Every belt axis of a soldering robot finds its zero when a part on the carriage cuts the light in a fixed slotted sensor, and this is that part. Taking the carriage's flat underside and the slot's centre plane as datums, the carriage has two M3 threads 8 mm to one side of that plane, 8 mm apart along the travel; the slot is 5 mm wide, opens 11 mm below the underside and ends 20 mm below it, and the light is cut surely from 5 mm inside. On the X axis a guide block reaches up to the underside beside the threads, and its flank stands 12 mm from the plane. The sensor is 7 mm long in the direction of travel, which runs at up to 300 mm/s indoors. With four to a robot, 1,200 are needed a year.

Nothing loads this part, but it must be opaque, thin and hard to bend by accident. Sheet steel DC01, 1 mm thick, laser-cut, bent once and zinc plated, does that cheaply.

It is an angle. The hanging leg is 17 mm long, so it dips 6 mm into the slot and stays 3 mm off the bottom. At 1 mm thick it leaves 2 mm on either side, which covers the tolerance of the bend and of the sensor's place.

Along the travel it is 16 mm long, more than twice the sensor's 7 mm, and it leaves room for both screws side by side. The holes are 3.4 mm, so the flag can be shifted 0.2 mm when it is set. They lie nearly 5 mm from the start of the bend and are not drawn out of round. The inside bend radius equals the sheet's thickness.

The screwed leg ends 11 mm from the slot's plane, for the sake of the X axis. At 12 mm it would end just where the guide block's flank stands, with no gap, and a small error of cutting or setting would make them clash. Now there is a gap of 1 mm, and still 0.8 mm with the flag shifted fully toward the block. Outside the holes 1.3 mm of sheet remains, which is enough for a part without load.

The part in build123d (millimetres):

```python
"""Home flag."""

from build123d import *

FLAG_SCREWS = [(-8, -4), (-8, 4)]
FLAG_T = 1
CLEAR = {3: 3.4, 4: 4.5, 5: 5.5, 6: 6.6, 8: 9}
WAY = {"+x": (1, 0, 0), "-x": (-1, 0, 0), "+y": (0, 1, 0), "-y": (0, -1, 0), "+z": (0, 0, 1), "-z": (0, 0, -1)}
CUT = Mode.SUBTRACT


def on(way, level, points, frame=Location()):
    """Places on a face that looks along way; the points give the two other coordinates in x, y, z order."""
    k = "xyz".index(way[1])
    across = (0, 1, 0) if k == 0 else (1, 0, 0)
    return [frame * Location(Plane((*p[:k], level, *p[k:]), x_dir=across, z_dir=WAY[way])) for p in points]


def hole(places, d, depth):
    with Locations(*places):
        Cylinder(d / 2, depth, align=(Align.CENTER, Align.CENTER, Align.MAX), mode=CUT)


def outline(*points, mode=Mode.ADD):
    """A closed outline in the open sketch; a third number rounds that corner."""
    flat = [p[:2] for p in points]
    if sum(a[0] * b[1] - b[0] * a[1] for a, b in zip(flat, flat[1:] + flat[:1])) < 0:
        flat.reverse()
    face = Face(Wire.make_polygon(flat))
    for x, y, radius in (p for p in points if len(p) == 3):
        face = face.fillet_2d(radius, [face.vertices().sort_by_distance((x, y, 0))[0]])
    add(face, mode=mode)


with BuildPart() as flag:
    with BuildSketch(Plane.XZ):
        # The screwed leg ends 1 short of the X axis's guide block
        outline((-11, 0), (FLAG_T / 2, 0, 2 * FLAG_T), (FLAG_T / 2, -17), (-FLAG_T / 2, -17), (-FLAG_T / 2, -FLAG_T, FLAG_T), (-11, -FLAG_T))
    extrude(amount=8, both=True)
    hole(on("+z", 0, FLAG_SCREWS), CLEAR[3], FLAG_T)

result = flag.part
```
